- This shaft links two chain stages in a powered ankle or knee. Distances run inward from the gear case's outer face.
- Bearings: drawn needle cups for a 10 mm shaft, from -6.5 to 3.5 mm and from 30.5 to 40.5 mm. They have no inner rings. The cups are open at both ends. A 1 mm thrust washer lies in each cup's outer end, against the floor of the cup's seat; leave 0.2 mm of play at each.
- Output: nine teeth for a duplex roller chain, 6.35 mm pitch, rows 7.5 mm apart and centred at 12.3 mm. Peak pull is 3.2 kN.
- Input: a sprocket with an 11 mm hexagon bore, from 22.5 to 28.5 mm, fitted from the inner end. It brings 29 N m, and its chain pulls 0.78 kN at 25.5 mm.
- A fixed rod, 4.6 mm across corners, runs through the shaft's centre.
- Oiled, closed case. 20 a year.

Needles run straight on this shaft and a chain runs on its teeth, so both need a hard skin over a tough core. I choose 16MnCr5, case-hardened, with the journals ground to 10 h5, which is 9.994 to 10.000 mm. The model draws them at 9.99 mm, 0.004 mm too small for that fit, so they must be ground to the fit and not to the model.

The nine teeth are cut in the shaft itself. It is turned from bar, then teeth and hexagon are milled. The floors of the cups' seats are 47 mm apart; less two washers and the play, the shaft is 44.6 mm long. A 5.2 mm bore clears the fixed rod by 0.3 mm.

The weakest place is the 11 mm neck between teeth and sprocket. It carries the full 29 N m and about 25 N m of bending, together some 290 MPa nominal. Its shoulders have R0.5 roots to ease the stress there.

A collar 15.6 mm across and 1 mm wide ends at 22.5 mm and locates the sprocket. The hexagon measures 10.9 mm across flats, so the sprocket slides on over the smaller inner journal.

The part in CadQuery (millimetres):

```python
"""Second shaft."""

import math
import cadquery as cq


def polar(r, angle, about=(0, 0)):
    return about[0] + r * math.cos(math.radians(angle)), about[1] + r * math.sin(math.radians(angle))


TWIN = (6.35, 34, 9, 46)  # heavy chain 04CH-2 (ANSI 25H-2)
ROLLER = 3.3
TWIN_ROWS = (-3.75, 3.75)
TWIN_Z = 12.3
TOOTH_W, TIP_RELIEF = 2.7, 0.4


def pitch_radius(stage, teeth):
    return stage[0] / 2 / math.sin(math.pi / teeth)


def tip_radius(stage, teeth):
    return round(stage[0] / 2 * (0.52 + 1 / math.tan(math.pi / teeth)), 1)


CASE_T = 34
FLOOR = 2.5
LEAD_IN = 0.3
SECOND_NEEDLES = (10, 14, 10)
CARRIER_Z = -FLOOR - 1  # inner face of a carrier, from the outer face of its wall
THRUST_T, END_FLOAT, ROOT = 1, 0.2, 0.5  # washer; play at each end of a shaft; radius of its shoulders
TIE_BORE = 5.2
CARRIER_FLOOR = CARRIER_Z + SECOND_NEEDLES[2]
BOTTOM, TOP = THRUST_T + END_FLOAT - CARRIER_FLOOR, CASE_T + CARRIER_FLOOR - THRUST_T - END_FLOAT

SECOND_HEX = 11
SECOND_SEAT = (22.5, 28.5)
SECOND_BLANK_R = 6.9
SECOND_R = SECOND_NEEDLES[0] / 2 - 0.005  # journals, drawn 0.01 under their nominal diameter
HUB_R = 5.5
COLLAR_R = 7.8


def teeth_outline(sketch, stage, teeth):
    """Roller seats and flanks as for ISO 606; a gap points along x."""
    pitch_r, tip = pitch_radius(stage, teeth), tip_radius(stage, teeth) + 0.1
    seat, flank, spread = ROLLER / 2 + 0.06, 0.12 * ROLLER * (teeth + 2), 68 - 45 / teeth
    end, centre = polar(seat, 180 - spread, (pitch_r, 0)), polar(seat + flank, 180 - spread, (pitch_r, 0))
    far = math.hypot(*centre)
    top = polar(tip, math.degrees(math.atan2(centre[1], centre[0]) - math.acos((far ** 2 + tip ** 2 - flank ** 2) / (2 * far * tip))))
    top_angle = math.degrees(math.atan2(top[1] - centre[1], top[0] - centre[0]))
    middle = polar(flank, (top_angle - spread) / 2, centre)

    def turned(p, side, n):
        return polar(math.hypot(*p), side * math.degrees(math.atan2(p[1], p[0])) + n * 360 / teeth)

    sketch = sketch.moveTo(*turned(top, -1, 0))
    for k in range(teeth):
        sketch = (
            sketch
            .threePointArc(turned(middle, -1, k), turned(end, -1, k))
            .threePointArc(turned((pitch_r - seat, 0), 1, k), turned(end, 1, k))
            .threePointArc(turned(middle, 1, k), turned(top, 1, k))
            .threePointArc(polar(tip, (k + 0.5) * 360 / teeth), turned(top, -1, k + 1))
        )
    return sketch.close()


tip_r = tip_radius(TWIN, TWIN[2])
flank_r = tip_r - 1.5
low, high = ((TWIN_Z + z - TOOTH_W / 2, TWIN_Z + z + TOOTH_W / 2) for z in TWIN_ROWS)
collar_z = SECOND_SEAT[0] - 1

shaft = (
    cq.Workplane("XZ")
    .moveTo(TIE_BORE / 2, BOTTOM)
    .lineTo(SECOND_R - LEAD_IN, BOTTOM)
    .lineTo(SECOND_R, BOTTOM + LEAD_IN)
    .lineTo(SECOND_R, 4.2)
    .lineTo(HUB_R, 4.7)
    # lower row of teeth; the flanks narrow toward the tips
    .lineTo(HUB_R, low[0] - ROOT)
    .tangentArcPoint((HUB_R + ROOT, low[0]), relative=False)
    .lineTo(flank_r, low[0])
    .lineTo(tip_r, low[0] + TIP_RELIEF)
    .lineTo(tip_r, low[1] - TIP_RELIEF)
    .lineTo(flank_r, low[1])
    # groove
    .lineTo(HUB_R + ROOT, low[1])
    .tangentArcPoint((HUB_R, low[1] + ROOT), relative=False)
    .lineTo(HUB_R, high[0] - ROOT)
    .tangentArcPoint((HUB_R + ROOT, high[0]), relative=False)
    # upper row of teeth
    .lineTo(flank_r, high[0])
    .lineTo(tip_r, high[0] + TIP_RELIEF)
    .lineTo(tip_r, high[1] - TIP_RELIEF)
    .lineTo(flank_r, high[1])
    .lineTo(HUB_R + ROOT, high[1])
    .tangentArcPoint((HUB_R, high[1] + ROOT), relative=False)
    # collar and seat
    .lineTo(HUB_R, collar_z - ROOT)
    .tangentArcPoint((HUB_R + ROOT, collar_z), relative=False)
    .lineTo(COLLAR_R, collar_z)
    .lineTo(COLLAR_R, SECOND_SEAT[0])
    .lineTo(SECOND_BLANK_R, SECOND_SEAT[0])
    .lineTo(SECOND_BLANK_R, SECOND_SEAT[1])
    .lineTo(SECOND_R + ROOT, SECOND_SEAT[1])
    .tangentArcPoint((SECOND_R, SECOND_SEAT[1] + ROOT), relative=False)
    .lineTo(SECOND_R, TOP - LEAD_IN)
    .lineTo(SECOND_R - LEAD_IN, TOP)
    .lineTo(TIE_BORE / 2, TOP)
    .close()
    .revolve(360, (0, 0, 0), (0, 1, 0))
)

tooth_gaps = teeth_outline(
    cq.Workplane("XY", origin=(0, 0, TWIN_Z)).circle(tip_r + 2), TWIN, TWIN[2]
).extrude(2 * TOOTH_W, both=True)

flats = (
    cq.Workplane("XY", origin=(0, 0, SECOND_SEAT[0]))
    .circle(SECOND_HEX - 0.1)
    .polygon(6, 2 * (SECOND_HEX - 0.1) / math.sqrt(3))
    .extrude(SECOND_SEAT[1] - SECOND_SEAT[0])
    .faces("<Z")
    .edges("%LINE")
    .fillet(ROOT)
)

result = shaft.cut(tooth_gaps).cut(flats)
```
